This wall closes the tail of a small drone's body, between two flat plates whose facing surfaces are 28 mm apart. Measured from the body's centreline, each plate has two slots centred 44 mm to either side, 2.2 mm wide, with a straight length of 14.2 mm and round ends. The upper plate is 2 mm thick and the lower 3 mm, and nothing may stand out of either. Hinge blocks at the corners leave 150 mm between them. Pillars carry the loads between the plates, so the wall has only to stay put through vibration and handling. A power board behind it needs air, but no opening may be wider than 4 mm, to keep out weed and tackle. It works in salt spray; 300 are needed a year.

The slots suggest a flat wall that needs no fasteners: it stands in the lower plate and is trapped when the upper one goes on. I rout it from 2 mm phenolic laminate, which does not corrode and leaves 0.2 mm of play in the slots.

The face is 143 x 28 mm, 3.5 mm clear of the hinge blocks at each end. Those two gaps are openings as well, and the 4 mm limit sets the wall's length: a face of 129 mm would leave 10.5 mm at each end, 6.5 mm over the limit, and let weed and tackle in. Two 12 mm tabs on each long edge stand out 2 mm, flush with the upper plate and 1 mm inside the lower. Their inner corners have a 1.1 mm radius for the cutter. That widens each root to 14.2 mm, just what the slot's straight part accepts, so the edge seats fully.

Seven upright vents, 3 x 18.5 mm, give about 375 mm² of opening. They leave 4.75 mm of sheet above and below, and the outer ones stand to either side of the tabs, so nearly all of each tab has solid sheet behind it.

CAD program (CadQuery, mm):

```python
"""Tail panel."""

import cadquery as cq

SHEET = 2
FRAME_GAP = 28
END_PANEL_L = 143  # leaves 3.5 to the hinge block at each end
END_TAB = 44
TAB_L, TAB_R = 12, 1.1
VENT_W, VENT_H, VENT_PITCH, VENT_FIRST = 3, 18.5, 16, 19
END_VENTS = [s * (VENT_FIRST + k * VENT_PITCH) for s in (1, -1) for k in range(3)]
length = END_PANEL_L
tab = END_TAB
vents = [0, *END_VENTS]

sheet = (
    cq.Workplane("XY")
    .rect(length, FRAME_GAP)
    .extrude(SHEET)
    .pushPoints([(tab, 0), (-tab, 0)])
    .rect(TAB_L, FRAME_GAP + 2 * SHEET)
    .extrude(SHEET)
)
sheet = (
    sheet.edges("|Z")
    .filter(lambda e: abs(e.Center().x) < length / 2 - 1 and abs(e.Center().y) < FRAME_GAP / 2 + 1)
    .fillet(TAB_R)
)
vent_slots = (
    cq.Workplane("XY")
    .pushPoints([(x, 0) for x in vents])
    .slot2D(VENT_H, VENT_W, 90)
    .extrude(SHEET)
)

result = sheet.cut(vent_slots)
```
